Dust and draught must not pass between a cabinet door and the lock mounted over its cut-out. This seal lies on the lock's back.

Positions y are from the lock's lower end, on its centre line.

- Lock's back: 38 mm wide, round-ended, y 0.8 to 240.
- Door cut-out: 25 mm wide, y 25.5 to 175.5.
- Hard rails along both sides, 32.6 mm apart, hold the back 1 mm off the door.
- Two hard seats, 22 mm wide, also 1 mm high, at y 19.2 to 25.8 and 175.2 to 181.8. They must touch the door.
- Screw heads 5.5 mm across, sunk in 6.6 mm holes at y 12 and 222; they should stay reachable.
- The seal must stay in place while the lock is handled.
- Indoor air, up to 50 °C. 12,000 a year.

With a fixed 1 mm gap, the seal only has to be soft and a little thicker than that. Self-adhesive foam of 1.5 mm is squeezed by a third, and the rails and seats stop it there however hard the lock is clamped.

A flat outline with a window is cut in one stroke on a steel-rule die. The strip is 32 mm wide, which leaves 0.3 mm to each rail, and runs from y 2 to 238 with round ends.

The window is as wide as the cut-out, 25 mm, so 3.5 mm of foam seals along each side. It is longer than the cut-out, y 18.9 to 182.1, because both hard seats must reach the door through it. Holes of 7.4 mm leave the screws free. The narrowest web, between the lower hole and the window, is 3.2 mm, enough to peel and place without tearing.

The model, in CadQuery:

```python
"""Door gasket."""

import cadquery as cq

CUTOUT_W = 25
CUTOUT_Y = (25.5, 175.5)
CUTOUT_R = 1.5
SEAT_L = 6
GASKET_T, GASKET_W, GASKET_Y, GASKET_HOLE = 1.5, 32, (2, 238), 7.4
ADAPTER_SCREWS = [(0, 12), (0, 222)]


def grown(ys, by):
    return ys[0] - by, ys[1] + by


GASKET_WINDOW = grown(CUTOUT_Y, SEAT_L + 0.6)

window = (
    cq.Workplane("XY")
    .center(0, sum(GASKET_WINDOW) / 2)
    .rect(CUTOUT_W, GASKET_WINDOW[1] - GASKET_WINDOW[0])
    .extrude(-GASKET_T)
    .edges("|Z")
    .fillet(CUTOUT_R)
)

gasket = (
    cq.Workplane("XY")
    .center(0, sum(GASKET_Y) / 2)
    .slot2D(GASKET_Y[1] - GASKET_Y[0], GASKET_W, 90)
    .extrude(-GASKET_T)
    .cut(window)
    .faces(">Z")
    .workplane(origin=(0, 0, 0))
    .pushPoints(ADAPTER_SCREWS)
    .hole(GASKET_HOLE)
)

result = gasket
```
